One piece should do two things at the top of a valve's upper shaft: clamp the shaft together, and carry the magnet that reports its position.

The datum is the upper end of a stainless tube, 28 mm outside, which slides over the shaft's stem. The stem has an M20x1.5 thread and ends 19 mm above the datum. Your part presses the tube down and must keep that joint closed against 3620 N. It must not work loose.

The magnet is a ring, 35 outside, 25 inside and 5 high. Its middle belongs at 73.5, where two Hall switches outside read its radial field; nothing near it may draw that field away.

A 13 mm rod slides through the stem and on up through your part. All this moves inside a plastic sleeve that narrows from 39 to 37 mm and closes in at height 83. The shaft rises 6 mm from rest and goes 45 down. The space is dry. Plan for 1,800 a year.

The magnet sits 73.5 mm above the joint that has to be clamped, so nut and magnet carrier are one turned piece. It is of 304, because a magnetic steel would draw the ring's field away from the Hall switches.

The M20x1.5 thread is 18 mm long. At 40 N m it clamps with about 40 / (0.2 × 0.02) = 10,000 N, well over the 3620 N that could part the joint. The thread sees 10,000 / (π × 19 × 18 / 2) = 19 N/mm² of shear. Locking compound secures it. The 30 mm hexagon is trimmed to 34 across its corners.

Above it a stalk rises, 28 mm outside. Its 21 mm bore clears the stem's end and the rod. At 71 a shoulder carries the magnet, which is glued round a 24.8 mm spigot as high as the magnet itself. The piece ends at 76. When the shaft lifts by 6 mm, 1 mm remains to where the sleeve closes in.

The part in build123d (millimetres):

```python
"""Cam nut."""

from build123d import *

SEAT_LIFT = 6
RUN = 0.2
EDGE = 0.5
BROKEN = -EDGE  # the chamfered corner of a half section
STEM_D = 20
PISTON_TUBE_TOP_Z = 646
DOME_Z = 729
CAM_NUT_FLATS, CAM_NUT_D, CAM_NUT_H, CAM_NUT_HEX_H = 30, 34, 18, 10
STALK_D, STALK_BORE, STALK_TOP_Z = 28, 21, DOME_Z - SEAT_LIFT - 1
MAGNET_BORE = 25
MAGNET_H = 5
MAGNET_Z = STALK_TOP_Z - MAGNET_H


def outline(points, datum=0, plane=Plane.XZ):
    """A half section through (radius, height), with the height datum at its origin. A third size rounds that corner or, if negative, chamfers it."""
    with BuildSketch(plane) as sketch:
        with BuildLine():
            Polyline([(p[0], p[1] - datum) for p in points], close=True)
        make_face()
        for r, z, size in (p for p in points if len(p) == 3):
            corner = sketch.vertices().sort_by_distance((r, z - datum, 0))[0]
            if size > 0:
                fillet(corner, size)
            else:
                chamfer(corner, -size)
    return sketch.sketch


def hexagon(flats, plane=Plane.XY):
    with BuildSketch(plane) as sketch:
        RegularPolygon(flats / 2, 6, major_radius=False)
    return sketch.sketch


# The safety nut, set in locking compound, and the stalk that carries the upper shaft's magnet are one non-magnetic piece
datum, thread, nut, stalk, bore, spigot = PISTON_TUBE_TOP_Z, STEM_D / 2, CAM_NUT_D / 2, STALK_D / 2, STALK_BORE / 2, (MAGNET_BORE - RUN) / 2
shoulder, top = MAGNET_Z - datum, STALK_TOP_Z - datum
with BuildPart() as part:
    revolve(outline([
        (thread, 0, BROKEN), (nut, 0, BROKEN), (nut, CAM_NUT_HEX_H), (stalk, CAM_NUT_HEX_H + 1), (stalk, shoulder, -RUN),
        (spigot, shoulder), (spigot, top, BROKEN), (bore, top), (bore, CAM_NUT_H), (thread, CAM_NUT_H)]))
    with BuildSketch():
        Circle(CAM_NUT_D)
        add(hexagon(CAM_NUT_FLATS), mode=Mode.SUBTRACT)
    extrude(amount=CAM_NUT_H, mode=Mode.SUBTRACT)

result = part.part
```
